- Seals a lift-off pump head to the deck over a hot bath, so that vapour stays in.
- Datum: the pump's vertical axis.
- Below lies a flat steel frame, above it a flat steel plate 167 mm square with 5 mm corners.
- The frame's opening is 137 mm square with 20 mm corners and must stay clear.
- Four M4 thumbscrews on a 156 mm square pass through and draw the plate down, to about 2.5 mm above the frame.
- The head may be refitted a quarter turn round, and is often removed.
- Water and glycol vapour, up to 100 °C. 2,000 a year.

Finger-tight screws must close the joint along 15 mm wide sides, so the gasket has to be soft. Closed-cell EPDM sponge yields easily, does not soak up water and stands hot vapour.

It is 3.5 mm thick and squeezed to 2.5 mm, by 29%. That takes up some unevenness in the two sheets and lets it recover when the head comes off.

A steel-rule die cuts the outline, the opening and four holes in one stroke. The outline follows the 167 mm plate and the opening follows the frame, so nothing hangs into the bath. Because both are square, the gasket seals in every position of the head. The holes are 4 mm, close round the screws, which also keep the gasket in place.

The part in OpenSCAD (millimetres):

```openscad
// Bridge gasket.

$fn = 96;

TANK_W = 137;
BRIDGE_W = 167;
BRIDGE_R = 5;
THUMB_PITCH = 156;
BRIDGE_GASKET = 3.5;
THUMB_D = 4;
SIDES = [1, -1];
THUMBS = [for (sy = SIDES, sx = SIDES) [sx * THUMB_PITCH / 2, sy * THUMB_PITCH / 2]];
BRIDGE = [BRIDGE_W, BRIDGE_W, BRIDGE_R];
BRIDGE_OPENING = [TANK_W, TANK_W, 20];
eps = 0.01;

// Centred rectangle with rounded corners, size = [width, height, radius].
module rounded_rectangle(size) {
    offset(r = size[2])
        square([size[0] - 2 * size[2], size[1] - 2 * size[2]], center = true);
}

// Cylinders at points, from z0 to z1.
module pins(points, d, z0, z1) {
    for (p = points)
        translate([p[0], p[1], z0])
            cylinder(d = d, h = z1 - z0);
}

difference() {
    linear_extrude(BRIDGE_GASKET)
        difference() {
            rounded_rectangle(BRIDGE);
            rounded_rectangle(BRIDGE_OPENING);
        }
    pins(THUMBS, THUMB_D, -eps, BRIDGE_GASKET + eps);
}
```
